A motor cable 5.2 mm thick follows a drawer through 420 mm of travel, and this part supports and guides the loop's lower run between two parallel rails whose facing sides are 506 mm apart. Taking the front rail's face and the rails' underside as datum, the cable is tied down 325 mm back to a self-adhesive mount 20 mm square on this part's floor, its loop rolls forward to 70 mm, its moving end passes 85 mm above, and it arrives from one side close to the rear rail; each rail accepts an M6 screw 22.5 mm above its underside. The load is only the weight of cables, in dry cabinet air, for 30 machines a year.

The cable needs a smooth floor and something to stop it wandering sideways. A folded channel gives both from one blank: stainless steel 304, 1.5 mm thick, laser cut and bent, with no coating for the cable to wear through.

The channel is 30 mm wide outside, so 27 mm are free for a 5.2 mm cable to roll without rubbing both walls. The walls are 20 mm high. They run from 10 to 365 mm behind the front rail, which covers the rolling length from 70 mm to the tie at 325 mm. Behind that the floor has no walls, so the cable can enter from the side. It crosses the floor's cut edge there, and can rub on the walls' top edges as it rolls. Left sharp, they would wear through its sheath, so these edges are broken by 0.3 mm on both faces of the sheet.

Both ends turn up into flanges 35 mm high that lie against the rails. Each has one 6.6 mm hole, 22.5 mm up, for its M6 screw. The length over the flanges is 505 mm, 1 mm less than the gap. The full 506 mm would leave no play: a trough bent 0.5 mm too long wouldn't go between the rails. The screws draw the flanges out to the rails.

The part in CadQuery (millimetres):

```python
"""Cable trough. The motor's cable rolls in it as the drawer moves.

The origin lies midway between the two rails, level with their underside; y points to the rear rail.
TROUGH_WALLS counts from the frame's front, 75 in front of the front rail's face.
"""

import math

import cadquery as cq

CLEAR = {3: 3.4, 4: 4.5, 5: 5.5, 6: 6.6, 8: 9}
SHEET = 1.5  # the sheet's thickness; the inside bend radius is the same
EDGE_BREAK = 0.3  # on cut edges that the cable can rub on
FRAME_Y = 656
CENTRE_Y = FRAME_Y / 2
POST = 80
RAIL = 45
MID_INSET = 12.5  # the two rails' axes lie so far inside those of the frame's corner posts
MID_Y = CENTRE_Y - POST / 2 - MID_INSET
TROUGH = (30, 35)
TROUGH_WALLS = (85, 440)
TROUGH_PLAY = 1  # between the rails; the screws take it up


def mean(ends):
    return (ends[0] + ends[1]) / 2


def extent(ends):
    return abs(ends[1] - ends[0])


def fold(plane, at, long, high, t=SHEET, r=SHEET):
    """A flange bent up by 90 degrees, its top edges broken. at: the middle of the line where the bend leaves the sheet's outer face."""
    s = math.sqrt(0.5)
    return (
        cq.Workplane(plane, origin=at)
        .moveTo(0, 0)
        .threePointArc(((r + t) * s, (r + t) * (1 - s)), (r + t, r + t))
        .lineTo(r + t, high - EDGE_BREAK)
        .lineTo(r + t - EDGE_BREAK, high)
        .lineTo(r + EDGE_BREAK, high)
        .lineTo(r, high - EDGE_BREAK)
        .lineTo(r, r + t)
        .threePointArc((r * s, r + t - r * s), (0, t))
        .close()
        .extrude(long / 2, both=True)
    )


wide, long = TROUGH[0] - 4 * SHEET, 2 * MID_Y - RAIL - TROUGH_PLAY - 4 * SHEET
walls_end = TROUGH_WALLS[1] - CENTRE_Y

# The floor behind the walls, where the cable crosses its edge
entry = (
    cq.Workplane("XY", origin=(0, walls_end, 0))
    .box(wide, long / 2 - walls_end, SHEET, centered=(True, False, False))
    .edges("|Y")
    .chamfer(EDGE_BREAK)
)

side = fold("XZ", (wide / 2, mean(TROUGH_WALLS) - CENTRE_Y, 0), extent(TROUGH_WALLS), TROUGH[1] - 15)
end = fold("YZ", (0, long / 2, 0), wide, TROUGH[1])
hole = cq.Workplane("XZ", origin=(0, 0, RAIL / 2)).circle(CLEAR[6] / 2).extrude(MID_Y, both=True)

result = (
    cq.Workplane("XY", origin=(0, -long / 2, 0))
    .box(wide, long / 2 + walls_end, SHEET, centered=(True, False, False))
    .union(entry)
    .union(side)
    .union(side.mirror("YZ"))
    .union(end)
    .union(end.mirror("XZ"))
    .cut(hole)
)
```
